A holder for a deodoriser sits in the front of a litter box's waste drawer, in a recess that is open to the front and below. From the centre of the holder's front, in mm: the recess is an oblong arch that gives 0.3 of room round a 68 x 32 outline and ends 59.5 back. From 4 below the centre down it is wider, 73 across. Its roof has a slot, 24 x 2.2, at 44.8 back, and two air slots at 52 and 57. Low on each side a springy bead, 18 to 38 back, has its top 7 below the centre and reaches in to x = ±35.05. The deodoriser comes in a cup 40 long, open at the back and closed in front by a floor 1.5 thick, with a rear flange, 63.9 x 27.9 x 2.5; it goes in from the front, ends flush, and the owner has to get it out again for a refill. Smell must reach the cup from the drawer. Loads are finger forces only. 30,000 a year.

The holder goes up into the recess from below, so it needs something to rest on and something against sliding forward. A ledge on each flank, out to x = 35.8, snaps over the drawer's bead with 0.5 to 0.7 of overlap. A key on the top, 23 wide and 1.6 thick, enters the roof's slot.

I mould it in clear polycarbonate, 58 long, which leaves 1.5 at the back. With the draft its walls grow from 1.1 at the mouth to 1.9 at the key. The outside is parted at the key and drafted both ways from there, and the core draws the bore out of the front.

Inside, two ribs stop the cup's flange at 40 back, and two beads 0.39 high click in front of it. At the stops the bore is 64.2 x 28.2, which gives the flange 0.15 of play on each side. In a bore of the flange's own size there would be none, and with the draft a flange 0.1 too big on each side would bind 10 short of the stops. The beads bridge that play and reach 0.2 over the flange. They are low enough to strip from the core, for that strains the flat walls by less than 1%, and they slope at 45° behind, so the core rides over them.

The rear wall has two slots of 2.5 x 16 for the air. Through a 24 mm hole between them a finger pushes the cup out once the holder is off the drawer. A 16 mm hole wouldn't do: many adult fingers are thicker than 16, and the cup is open at the back, so when the deodoriser has shrunk or gives way the finger has to reach the cup's floor, 56.5 in. At 24 the hole lets a whole finger in, and most of the air.

The part in CadQuery (millimetres):

```python
"""Oval case. A clear holder for the deodoriser; z = 0 is its open front."""

import math
import cadquery as cq


def tan(angle):
    return math.tan(math.radians(angle))


DRAFT = 1
RIB_DRAFT = 0.6
CORE_DRAFT = 0.55
SIDES = (1, -1)
OVAL = (68, 32)
OVAL_Z = 16
OVAL_LENGTH = 58
OVAL_T = 1.5
OVAL_KEY = 44
OVAL_EDGE = 2.5  # round its closed end
ARCH_STEP = 12
CATCH_X = 35.8
CARTRIDGE_LENGTH = 40
CUP_FLANGE = 2.5
CUP_BEAD = 0.39


def level(z):
    """A workplane at that height."""
    return cq.Workplane("XY", origin=(0, 0, z))


BEAD_Z = ARCH_STEP - 3


def case_bore(wall):
    return (
        level(0)
        .slot2D(OVAL[0] - 2 * wall, OVAL[1] - 2 * wall)
        .extrude(wall - OVAL_LENGTH, taper=CORE_DRAFT)
        .faces("<Z")
        .edges()
        .fillet(OVAL_EDGE - wall)
    )  # leaves the cup's flange 0.15 of play on each side


closed_end = (
    level(-OVAL_KEY)
    .slot2D(*OVAL)
    .extrude(OVAL_KEY - OVAL_LENGTH, taper=DRAFT)
    .faces("<Z")
    .edges()
    .fillet(OVAL_EDGE)
)
case = level(-OVAL_KEY).slot2D(*OVAL).extrude(OVAL_KEY, taper=CORE_DRAFT).union(closed_end)

# key
case = case.union(level(-OVAL_KEY).center(0, OVAL[1] / 2 + 0.6).rect(23, 3.2).extrude(-1.6))

# rest on the drawer's beads
case = case.union(
    level(-OVAL_KEY)
    .pushPoints([(s * (CATCH_X - 2), BEAD_Z + 0.9 - OVAL_Z) for s in SIDES])
    .rect(4, 1.8)
    .extrude(OVAL_KEY - 12, taper=CORE_DRAFT)
)

case = case.cut(case_bore(OVAL_T))
case = case.cut(level(-OVAL_LENGTH - 1).pushPoints([(s * 18, 0) for s in SIDES]).rect(2.5, 16).extrude(6))
case = case.cut(level(-OVAL_LENGTH - 1).circle(24 / 2).extrude(6))  # a whole finger goes in and pushes the cup out

# the cup's flange snaps in between these stops and two beads
case = case.union(
    level(1 - OVAL_LENGTH)
    .pushPoints([(s * (OVAL[0] / 2 - 2.7), 0) for s in SIDES])
    .rect(3, 1.4)
    .extrude(OVAL_LENGTH - 1 - CARTRIDGE_LENGTH, taper=RIB_DRAFT)
)
front = CUP_FLANGE - CARTRIDGE_LENGTH
wall = OVAL[1] / 2 - OVAL_T + front * tan(CORE_DRAFT)
bead = (
    cq.Workplane("YZ")
    .polyline(
        [
            (wall + 0.2, front - 0.15),
            (wall + 0.2, front + 2.4),
            (wall - CUP_BEAD, front + 0.85),
            (wall - CUP_BEAD, front + 0.45),
        ]
    )
    .close()
    .extrude(8, both=True)
)
case = case.union(bead).union(bead.mirror("XZ"))

result = case
```
